Under the forearm, the rear strap of a wrist-stretching splint presses upward with about 30 N for hours. The strap is webbing 25 mm wide and 1.5 mm thick, and curves round the arm at a radius of 40 mm. Design what goes between it and the skin to spread that force. It is sewn to the strap. A cloth flap that hides the strap's ends is sewn along its rear edge, and a strip of hook tape on the flap's front edge must grip it. It meets sweat and is washed; 2,000 a year.

Bare webbing would press along a band only 25 mm wide. This pad is 56 mm wide along the arm, but only the webbing backs it, and soft foam spreads the force to each side by little more than its own thickness. That makes a band of about 25 + 2 × 4 = 33 mm, so the pressure falls by only a quarter. The rest of the width carries the flap's seam and gives its hook tape room. The pad reaches through 104° of the strap's curve, about 68 mm of length, or 56 mm seen from below: 30/(33 × 56) = 0.016 N/mm², or 16 kPa. Whether skin bears that for hours has to be tried on wearers. If it doesn't, the pad needs a stiffer backing, such as a thin plastic sheet between webbing and foam. The sheet must leave the loop cloth bare along the front edge, where the flap's 16 mm hook tape grips, and stay clear of the seam at the rear. That allows a sheet 38 mm wide, centred on the webbing. With 2 mm of foam beyond it on each side the band is 42 mm wide, and the pressure 30/(42 × 56) = 0.013 N/mm², or 13 kPa, which has to be tried on wearers too.

The material is 4 mm foam sheet faced with loop cloth. The cloth takes the stitches and gives the flap's hook tape something to grip. Sheet this thin bends into the 40 mm curve by itself, so the pad needs no pressed shape. It is a plain rectangle, cut flat with a steel-rule die, which costs little at this volume.

The part in build123d (millimetres):

```python
"""Rear pad."""

import math
from build123d import *

WEBBING = 1.5
REAR_STRAP = (125, -8, 43.6, 16, 62, 40)
REAR_PAD = (56, -7, 104, 16)
ARM_PAD_THICK = 4


def polar(radius, degrees, centre=(0, 0)):
    return centre[0] + radius * math.cos(math.radians(degrees)), centre[1] + radius * math.sin(math.radians(degrees))


def belt(wheels, closed=True):
    """The straight runs of a line laid round the wheels: start, end and heading of each."""
    runs = []
    for (x0, y0, r0), (x1, y1, r1) in zip(wheels, [*wheels[1:], wheels[0]] if closed else wheels[1:]):
        heading = math.degrees(math.atan2(y1 - y0, x1 - x0) - math.asin((r1 - r0) / math.hypot(x1 - x0, y1 - y0)))
        runs.append((polar(r0, heading - 90, (x0, y0)), polar(r1, heading - 90, (x1, y1)), heading))
    return runs


def wrap(radius, heading_in, heading_out):
    """Degrees that the line turns on a wheel."""
    return (heading_out - heading_in) % 360 if radius > 0 else -((heading_in - heading_out) % 360)


def edges_round(wheels, closed=True):
    runs = belt(wheels, closed)
    with BuildLine() as line:
        for k, (start, end, heading) in enumerate(runs):
            x, y, r = wheels[k]
            if r and (closed or k):
                before = runs[k - 1]
                ThreePointArc(before[1], polar(r, before[2] - 90 + wrap(r, before[2], heading) / 2, (x, y)), start)
            Line(start, end)
    return line.line


def pad_wheels(strap, pad, offset=-(WEBBING + ARM_PAD_THICK) / 2):
    """An under-arm pad is cut flat from foam that is faced with loop cloth, and lies in the strap's curve."""
    *_, depth, radius = strap
    centre, middle = (0, radius - depth), radius + offset
    near, far = (polar(math.hypot(middle, 1), 270 + side * pad[2] / 2, centre) for side in (-1, 1))
    return [(*near, 0), (*centre, middle), (*far, 0)]


wheels = pad_wheels(REAR_STRAP, REAR_PAD)
thickness = ARM_PAD_THICK
width = REAR_PAD[0]

runs = belt(wheels, closed=False)
with BuildPart() as part:
    with BuildSketch(Plane.YZ):
        with BuildLine():
            for side in (thickness / 2, -thickness / 2):
                add(edges_round([(x, y, r + side) for x, y, r in wheels], closed=False))
            for point, heading in ((runs[0][0], runs[0][2]), (runs[-1][1], runs[-1][2])):
                Line(polar(thickness / 2, heading - 90, point), polar(thickness / 2, heading + 90, point))
        make_face()
    extrude(amount=width / 2, both=True)

result = part.part
```
